- Links one servo to a rudder crank in a small UAV. Each aircraft has two, worked by opposite arms of the same horn.
- Datum: centre of the ball on the servo's horn.
- The crank's ball lies 108.0 mm away for the left rudder and 105.7 mm for the right.
- On each 4 mm ball sits a nylon socket with an M2 hole that runs from 12 mm to 4 mm from the ball's centre.
- Length must be adjustable, so that both rudders can be set straight.
- The servo stalls at 0.15 N m on a 6 mm arm: 25 N, push or pull.
- Damp grass and outdoor air.
- 400 a year.

The rod has to push 25 N without buckling. A 1.8 mm stainless wire over 108 mm between balls buckles at about π² × 193,000 × 0.515 ÷ 108² = 84 N. A 1.2 mm wire would give way at 17 N. Stainless needs no coating against damp.

One length serves both sides. At 95 mm, the ends enter the sockets by 5.5 mm on the left and 6.7 mm on the right, and neither touches the bottom of its hole. That keeps one part number and leaves room to adjust.

The wire is cut, and an M2 thread 9 mm long is rolled on each end. Rolling raises the 1.8 mm wire to 2 mm, so nothing is turned down. The thread grips in the nylon and holds its setting.

The model, in build123d:

```python
"""Rudder pushrod, along x. The origin is the middle of the rod, not the ball on the servo's horn."""

from build123d import *

SIDES = (-1, 1)  # the rod's two ends
PUSHROD_D = 1.8
PUSHROD_THREAD = 9
RUDDER_PUSHROD_L = 95


def peg(start, way, d, length, mode=Mode.ADD):
    with Locations(Plane(start, z_dir=way)):
        Cylinder(d / 2, length, align=(Align.CENTER, Align.CENTER, Align.MIN), mode=mode)


length = RUDDER_PUSHROD_L

with BuildPart() as rod:
    peg((-length / 2, 0, 0), (1, 0, 0), PUSHROD_D, length)
    for way in SIDES:
        peg((way * length / 2, 0, 0), (-way, 0, 0), 2, PUSHROD_THREAD)  # M2, rolled

result = rod.part
```
